In each of a robot's two belt drives, one part must hold both the wheel's axle and the motor. The axle takes two 608 bearings (8 × 22 × 7 mm). The motor, 42 mm across, is fixed by four M3 screws on a 25 mm circle, two of them on the line to the axle; its shaft lies 72.2 mm from the axle and must move 1.5 mm either way to tension the belt. The part rests on a ledge in a housing whose inside has a 30.5 mm radius round both axes in front of the ledge, and a 29 mm radius for 36 mm behind it. Pulleys turn from 8.5 mm in front of the ledge. Measured from the axle towards the motor, M3 housing screws stand at 46 mm, ±26.5 mm aside, and at 85.5 mm, ±23 mm aside. The wheel's middle is 45 mm in front of the ledge and carries up to 59 N. We need 200 a year.

Holding both shafts in one piece keeps belt tension out of the housing's joints. The shape is a 6 mm plate with a bearing tube behind it, printed in ABS on its belt side so that the seats stand upright.

The tube reaches 26 mm behind the plate and sets the bearings 25 mm apart between centres. The wheel's 59 N acts 42.5 mm outside the outer bearing, which therefore carries 59 × 67.5/25 = 159 N. On a seat 22 mm across and 7 mm wide that is 1 MPa. The tube's wall is 4.5 mm, and a 4 mm rib ties it to the plate on the motor's side.

A print isn't accurate enough for a press fit, so both seats are bored afterwards, 0.08 mm under the bearing's size. Four 3.4 mm slots and a wider one for the shaft, each with 3 mm of travel, let the motor slide. The plate's outline leaves 0.2 mm to the housing all round.

The part in build123d (millimetres):

```python
"""Drive carrier. Carries both wheel bearings, and the motor in tensioning slots whose screws all stand clear of the belt.
X runs from the axle to the motor, and Z along the axle toward the wheel, from the robot's middle plane: the housing's ledge is at Z = 125"""

from math import acos, atan2, cos, dist, pi, radians, sin
from build123d import *

DOWN = (0, 0, -1)
SIDES = (-1, 1)
CLEAR = {2: 2.4, 2.5: 2.9, 3: 3.4, 4: 4.5, 5: 5.5, 8: 8.5}
BEARING_PRESS = 0.08
POD_R = 33
POD_WALL = 2.5
BELT_CENTRES = 72.2
MOTOR_PCD = 25
MOTOR_TRAVEL = 3
CARRIER_Z = 125
CARRIER_T = 6
CARRIER_TOP, CARRIER_R = CARRIER_Z + CARRIER_T, POD_R - POD_WALL - 0.2
BEARING_D = 22
BEARING_W = 7
SPACER_L = 18
INNER_BEARING_Z = CARRIER_TOP - 2 * BEARING_W - SPACER_L
POD_BOSSES = [(x, s * y) for x, y in ((46, 26.5), (85.5, 23)) for s in SIDES]


def seat(x, y, z, way):
    """The place of a hole's mouth, which opens toward way."""
    return Plane((x, y, z), z_dir=way).location


def on_circle(pcd, count=4):
    return [(pcd / 2 * cos(radians(a)), pcd / 2 * sin(radians(a))) for a in range(0, 360, 360 // count)]


ON, BELOW = (Align.CENTER, Align.CENTER, Align.MIN), (Align.CENTER, Align.CENTER, Align.MAX)
CUT = Mode.SUBTRACT


def rod(d, z0, z1, at=((0, 0),), mode=Mode.ADD):
    """Cylinders from z0 to z1 at each place."""
    with Locations(*at), Locations((0, 0, z0)):
        Cylinder(d / 2, z1 - z0, align=ON, mode=mode)


def holes(seats, d, depth):
    rod(d, -depth, 0, seats, CUT)


def lead_ins(seats, d, size=0.6):
    with Locations(*seats):
        Cone(d / 2, d / 2 + size, size, align=BELOW, mode=CUT)


def outline(points, plane=Plane.XY, radius=0):
    """A polygon with rounded corners."""
    clockwise = sum(a[0] * b[1] - a[1] * b[0] for a, b in zip(points, points[1:] + points[:1])) < 0
    with BuildSketch(plane) as sketch:
        Polygon(*(points[::-1] if clockwise else points), align=None)
        if radius:
            fillet(sketch.vertices(), radius)
    return sketch.sketch


def link(a, ra, b, rb, plane=Plane.XY):
    """Two circles and the tangents between them."""
    heading, spread = atan2(b[1] - a[1], b[0] - a[0]), acos((ra - rb) / dist(a, b))
    on_a, on_b = ([(c[0] + r * cos(heading + t), c[1] + r * sin(heading + t)) for t in (spread, far, -spread)] for c, r, far in ((a, ra, pi), (b, rb, 0)))
    with BuildSketch(plane) as sketch:
        with BuildLine():
            ThreePointArc(*on_a)
            Line(on_a[2], on_b[2])
            ThreePointArc(*on_b[::-1])
            Line(on_b[0], on_a[0])
        make_face()
    return sketch.sketch


def pod_section(z, radius, start=0):
    return link((start, 0), radius, (BELT_CENTRES, 0), radius, Plane.XY.offset(z))


bearings = [Pos(0, 0, CARRIER_TOP), seat(0, 0, INNER_BEARING_Z, DOWN)]
with BuildPart() as carrier:
    extrude(pod_section(CARRIER_Z, CARRIER_R), CARRIER_T)
    rod(BEARING_D + 9, INNER_BEARING_Z, CARRIER_Z)
    extrude(outline([(14, CARRIER_Z), (44, CARRIER_Z), (14, INNER_BEARING_Z + 4)], Plane.XZ), 2, both=True)
    rod(BEARING_D - 3, INNER_BEARING_Z, CARRIER_TOP, mode=CUT)
    holes(bearings, BEARING_D - BEARING_PRESS, BEARING_W)
    lead_ins(bearings, BEARING_D - BEARING_PRESS)
    rod(CLEAR[3], CARRIER_Z, CARRIER_TOP, POD_BOSSES, CUT)
    with BuildSketch(Plane.XY.offset(CARRIER_Z)), Locations((BELT_CENTRES, 0)):
        SlotCenterToCenter(MOTOR_TRAVEL, 9)
        with Locations(*on_circle(MOTOR_PCD)):
            SlotCenterToCenter(MOTOR_TRAVEL, CLEAR[3])
    extrude(amount=CARRIER_T, mode=CUT)

result = carrier.part
```
